A water cannon's head turns below its pipe. This piece is the head's upper cover, the one that drips fall on. Heights are above the chassis plate's upper face, from the pan axis.

- Four M4 nuts in the chassis at (±88, ±86).
- The lower cover is 266 × 206 mm with 30 mm corners. Its edge has a tongue, 263 × 203 mm outside, from 1 to 4 mm up.
- Drive parts reach 30 mm up.
- A slip-ring case, 104 mm across and 30 to 40 mm up, turns with this piece; a felt ring, 124 mm outside and 2 mm thick, closes the gap.
- A fixed umbrella covers the opening: 121.6 mm inside at its mouth, 40 mm up, with its ceiling at 52 mm.
- Water must run off outside every joint.
- It must resist flame, and slide up along the stem for service.
- 800 a year.

The shape is a shallow tray, which moulds well in flame-retardant ABS with 3 mm walls. Everything draws along the pan axis with 1 to 1.5° of draft, so the mould has two plain halves.

Its joints work like roof tiles. The edge has a lip 1.2 mm thick that laps outside the lower cover's tongue, with 0.3 mm of play. Round the 108 mm opening stands a rim, 11 mm high, 2.3 mm thick at its foot and 1.9 mm at its tip. It rises nearly 8 mm into the fixed umbrella and stays 4 mm below its ceiling.

The flat face lies 37 mm above the chassis. Inside, that leaves 4 mm over the drive parts and a seat for the felt ring beside the slip-ring case.

The screws sit in four wells whose bosses rest on the chassis. The wells are 9.8 mm wide, to take a 9 mm sealing washer under each head, since the wells face up and can hold water. The outer edge is rounded to 12 mm.

The part in CadQuery (millimetres):

```python
"""Base pan, drawn upside down: the chassis plate's upper face is at z = 174, and heights above it run toward smaller z."""

import math
import cadquery as cq

CLEAR = {2: 2.4, 3: 3.4, 4: 4.5, 5: 5.5}  # clearance holes


def tan(angle):
    return math.tan(math.radians(angle))


def corners(x, y):
    return [(x, y), (-x, y), (-x, -y), (x, -y)]


BASE_Z = 137
SEAM_Z = 173
SKIRT_X = 133
SKIRT_Y = 103
SKIRT_R = 30
BASE_R = 12
WALL = 3
BASE_DRAFT = 1.5
SMALL_DRAFT = 1
TONGUE_H = 3
TONGUE_PLAY = 0.3
SEAM_LIP = 1.2
BASE_SCREWS = corners(88, 86)
BASE_WELL_D = 9.8
WELL_WALL = 2
BASE_HOLE, DRIP_RIM = 108, (2.4, 11)  # the rim stands inside the cable cup, which in service overhangs it like an umbrella
MOUNT = 14  # from the worm's axis to the plate
PAN_WORM_Z = 160
CHASSIS_Z = PAN_WORM_Z + MOUNT


def turned(outside):
    """A turned piece, from the diameters and heights of its outside."""
    points = [(d / 2, z) for d, z in outside]
    points += [(0, outside[-1][1]), (0, outside[0][1])]
    return cq.Workplane("XZ").polyline(points).close().revolve(360, (0, 0, 0), (0, 1, 0))


def well(floor, depth):
    """A screw well that widens upward from its floor at z = 0, the screw's hole under it, and the boss round both, which flares into the wall."""
    flare = 2 * depth * tan(SMALL_DRAFT)
    hole = turned([(CLEAR[4], -WALL - 1), (CLEAR[4], 0), (floor, 0), (floor + flare, depth)])
    d, wall = floor + 2 * WELL_WALL, depth - 0.5 - WALL
    boss = turned([(d, -WALL), (d + flare, wall - 1.2), (d + flare + 2.6, wall + 0.1), (d + flare + 2.6, wall + 1.5)])
    return hole, boss


def drawn_down(grow, top, depth, taper):
    """The skirt's outline, grown by so much, drawn down from top."""
    outline = (
        cq.Sketch()
        .rect(2 * (SKIRT_X + grow), 2 * (SKIRT_Y + grow))
        .vertices()
        .fillet(SKIRT_R + grow)
    )
    plane = cq.Plane(origin=(0, 0, top), xDir=(1, 0, 0), normal=(0, 0, -1))
    return cq.Workplane(plane).placeSketch(outline).extrude(depth, taper=taper)


def seam_plug(inset, top, depth, taper):
    """The outline at the seam, so far inside the skin, drawn down from top."""
    return drawn_down(-inset, top, depth, taper)


BASE_TOP = SEAM_Z - TONGUE_PLAY


def base_body(inset, top):
    grow = (top - SEAM_Z) * tan(BASE_DRAFT) - inset
    body = drawn_down(grow, top, top - BASE_Z - inset, BASE_DRAFT)
    return body.faces("<Z").edges().fillet(BASE_R - inset)


hole, boss = well(BASE_WELL_D, CHASSIS_Z - WALL - BASE_Z + 0.5)
hole = hole.rotate((0, 0, 0), (1, 0, 0), 180)
boss = boss.rotate((0, 0, 0), (1, 0, 0), 180)

# the solid with its drip rim
thick, high = DRIP_RIM
rim_d = BASE_HOLE + 2 * thick
rim = turned([(rim_d - 2 * high * tan(SMALL_DRAFT), BASE_Z - high), (rim_d, BASE_Z)])
pan = base_body(0, BASE_TOP).union(rim)

# the room inside with its rebate
pan = pan.cut(base_body(WALL, BASE_TOP + 1))
pan = pan.cut(seam_plug(SEAM_LIP, BASE_TOP + 1, TONGUE_H + 1, SMALL_DRAFT))

# the bosses that stand in it, and its holes
for x, y in BASE_SCREWS:
    pan = pan.union(boss.translate((x, y, CHASSIS_Z - WALL)))
for x, y in BASE_SCREWS:
    pan = pan.cut(hole.translate((x, y, CHASSIS_Z - WALL)))
pan = pan.cut(
    turned(
        [
            (BASE_HOLE + 2 * (high + WALL + 2) * tan(SMALL_DRAFT), BASE_Z - high - 1),
            (BASE_HOLE, BASE_Z + WALL + 1),
        ]
    )
)

result = pan
```
